A gantry runs on two rails, one under each side. At each rail a part joins the guide blocks, the gantry's post and the drive belt. One design should serve both sides; 400 a year.

Datum: the rail's centre line and the middle of the carriage. Outboard is toward the post.
- Two guide blocks, 34 mm wide, stand 62 mm apart along the rail. Each has four M4 threads, 5 mm deep, on a 26 mm square.
- The post's foot is 20 x 90 mm, centred 34 mm outboard, with three M6 threads at 32 mm pitch along the rail.
- The belt runs 38 mm inboard and lies on the part's upper face under a clamp 34 mm across and 36 mm along. Four M4 screws hold it, 24 mm apart across and 26 mm along. 
- Loads: 150 N down from the post, 30 N m tilting it forward, 170 N along the belt.

The post and the belt lie on opposite sides of the rail, so I use one flat plate over the blocks with a tab reaching in to the belt. It is milled from 10 mm 6061. The outline is symmetrical front to back, so the same piece turned round fits the other side.

The main part is 104 mm long and ends flush with the post's outer face; the tab is 40 mm long. The eight block screws have their heads sunk 4.4 mm, which leaves 5.6 mm under them, and an M4 x 10 then enters the blocks by 4.4 of their 5 mm. The post's screws come from below, countersunk, beside the blocks. The clamp's threads are cut straight into the plate, where 10 mm gives a full grip.

The post's weight, on a 21 mm lever, bends the plate to under 2 MPa. The tilt twists it to 30,000 / (0.31 x 104 x 10²) = 9 MPa.

CAD program (FreeCAD, mm):

```python
"""Y carriage. It lies on two blocks; +x points outward to the post, and a tab reaches in to the belt."""

import FreeCAD as App
import Part
from FreeCAD import Vector

UP = Vector(0, 0, 1)
DOWN = Vector(0, 0, -1)
BOTH = (-1, 1)
CLEAR = {3: 3.4, 4: 4.5, 5: 5.5, 6: 6.6, 10: 11}
SINK = 2.24  # countersunk head over thread diameter, ISO 10642
COUNTERBORE, COUNTERBORE_DEPTH = {3: 6.5, 4: 8, 5: 9.5}, 4.4
BLOCK_W = 34
BLOCK_HOLES = 26
BLOCK_PITCH = 62
BLOCK_SCREWS = [(a * BLOCK_PITCH / 2 + b * BLOCK_HOLES / 2, c * BLOCK_HOLES / 2) for a in BOTH for b in BOTH for c in BOTH]
POST_OFFSET = 322
POST_W = 20
POST_SCREW_YS = (-32, 0, 32)
RAIL_OFFSET = 288
Y_CARRIAGE_T = 10
Y_CARRIAGE_L = 104
BELT_OFFSET = 250
CLAMP_L = 36
CLAMP_W = 34
CLAMP_SCREWS = [(a * 12, b * 13) for a in BOTH for b in BOTH]


def on_z(z, points):
    return [Vector(x, y, z) for x, y in points]


def around(centre, points):
    return [(centre[0] + a, centre[1] + b) for a, b in points]


def plate(x0, x1, y0, y1, t):
    return Part.makeBox(x1 - x0, y1 - y0, t, Vector(x0, y0, 0))


def drilled(shape, points, out, d, depth):
    return shape.cut([Part.makeCylinder(d / 2, depth, p, -out) for p in points])


def coned(shape, points, out, wide, narrow):
    return shape.cut([Part.makeCone(wide / 2, narrow / 2, (wide - narrow) / 2, p, -out) for p in points])


def countersunk(shape, points, out, m, depth):
    shape = drilled(shape, points, out, CLEAR[m], depth)
    return coned(shape, points, out, SINK * m, CLEAR[m])


def counterbored(shape, points, out, depth):
    shape = drilled(shape, points, out, CLEAR[4], depth)
    return drilled(shape, points, out, COUNTERBORE[4], COUNTERBORE_DEPTH)


post, belt = POST_OFFSET - RAIL_OFFSET, BELT_OFFSET - RAIL_OFFSET
body = plate(-BLOCK_W / 2 - 3, post + POST_W / 2, -Y_CARRIAGE_L / 2, Y_CARRIAGE_L / 2, Y_CARRIAGE_T)
tab = plate(belt - CLAMP_W / 2 - 1, 0, -CLAMP_L / 2 - 2, CLAMP_L / 2 + 2, Y_CARRIAGE_T)
carriage = body.fuse(tab).removeSplitter()
carriage = carriage.makeFillet(5.5, [e for e in carriage.Edges if e.BoundBox.ZLength > Y_CARRIAGE_T / 2])
carriage = counterbored(carriage, on_z(Y_CARRIAGE_T, [(x, y) for y, x in BLOCK_SCREWS]), UP, Y_CARRIAGE_T)
carriage = drilled(carriage, on_z(0, around((belt, 0), CLAMP_SCREWS)), DOWN, 4, Y_CARRIAGE_T)
carriage = countersunk(carriage, on_z(0, [(post, y) for y in POST_SCREW_YS]), DOWN, 6, Y_CARRIAGE_T)

result = carriage
Part.show(result)
```
